This piece carries the bearings of a small air turbine and hangs the turbine on an upright plate. It stays in view. Distances run rearward from the plate's rear face.

- Plate: 1.52 mm thick, with a 22.9 × 21.4 mm slot in which the piece slides sideways to tension a belt. Four M3 × 8 screws come from the front on a 30 mm circle, first at 0°.
- Bearings: two, 8 × 16 × 5 mm. The front one starts at -1.0 mm and the rear one ends at 15.6 mm. Inner rings: 10.6 mm across, up to 36,400 rpm.
- A spring presses the rear outer ring forward with about 10 N.
- Turbine housing: front face at 14.5 mm, with a 20 × 1.5 mm centring recess. Four M3 screws enter from behind, 6.5 mm deep, on a 28 mm circle.
- Load: 150 N down on the housing, 22 mm behind the plate.
- 400 a year.

The two bearings must share one line, so I give them a single 16 mm bore, cut from the rear in one chucking. It ends at a 1 mm lip, open to 14.4 mm, which stops the outer ring and clears the inner one.

The piece is turned from 6061 aluminium, drilled and tapped in a jig, and polished because it shows. A 21 mm nose slides in the plate's slot with 0.2 mm above and below. At the rear a 19.95 mm tail, 1.4 mm long, centres the housing and stops short of the recess floor.

The body is 35 mm across, which leaves 1 mm of metal outside the front threads. Front and rear holes are 10 mm deep in a 14.5 mm body, so I turn the rear set by 45° to keep them from meeting.

The load makes 3.3 N m; held by the top screw alone, 32 mm above the lower edge, that is about 100 N, little for an M3.

CAD program (OpenSCAD, mm):

```openscad
// Bearing boss. The nose passes through the upright; the tail centres the housing.

$fn = 96;
eps = 0.01;

M3 = 3;
M3_CORE = 2.5;
M3_TAP_DEPTH = 8;
M3_DRILL_DEPTH = 10;
EDGE = 0.3;
BEARING_D = 16;
BOSS_D = 35;
BOSS_L = 14.5;
BOSS_PCD = 30;
BOSS_SCREWS = 4;
NOSE_D = 21;
NOSE_L = 2;
LIP_D = 14.4;
LIP = 1;
TAIL_D = 20;
RECESS = 1.5;
TAIL_PLAY = 0.05;
HOUSING_PCD = 28;
HOUSING_SCREW_ANGLE = 45;
TAIL_END = BOSS_L + RECESS - 0.1;

tail_d = TAIL_D - TAIL_PLAY;

// Blind M3 holes, down from a face at z = 0.
module tapped_holes(pcd, count, start_angle = 0) {
    for (i = [0 : count - 1])
        rotate([0, 0, start_angle + i * 360 / count])
            translate([pcd / 2, 0, 0]) {
                translate([0, 0, -M3_TAP_DEPTH])
                    cylinder(d = M3, h = M3_TAP_DEPTH + eps);
                translate([0, 0, -M3_DRILL_DEPTH])
                    cylinder(d = M3_CORE, h = M3_DRILL_DEPTH + eps);
            }
}

module turned_body() {
    rotate_extrude()
        polygon([
            // nose
            [LIP_D / 2 + EDGE, -NOSE_L],
            [NOSE_D / 2 - EDGE, -NOSE_L],
            [NOSE_D / 2, -NOSE_L + EDGE],
            [NOSE_D / 2, 0],
            // boss
            [BOSS_D / 2 - EDGE, 0],
            [BOSS_D / 2, EDGE],
            [BOSS_D / 2, BOSS_L - EDGE],
            [BOSS_D / 2 - EDGE, BOSS_L],
            // tail
            [tail_d / 2, BOSS_L],
            [tail_d / 2, TAIL_END - EDGE],
            [tail_d / 2 - EDGE, TAIL_END],
            // one seat for two 688 bearings
            [BEARING_D / 2 + EDGE, TAIL_END],
            [BEARING_D / 2, TAIL_END - EDGE],
            [BEARING_D / 2, LIP - NOSE_L],
            // lip
            [LIP_D / 2, LIP - NOSE_L],
            [LIP_D / 2, -NOSE_L + EDGE]
        ]);
}

module boss() {
    difference() {
        turned_body();
        mirror([0, 0, 1])
            tapped_holes(BOSS_PCD, BOSS_SCREWS);
        translate([0, 0, BOSS_L])
            tapped_holes(HOUSING_PCD, BOSS_SCREWS, HOUSING_SCREW_ANGLE);
    }
}

boss();
```
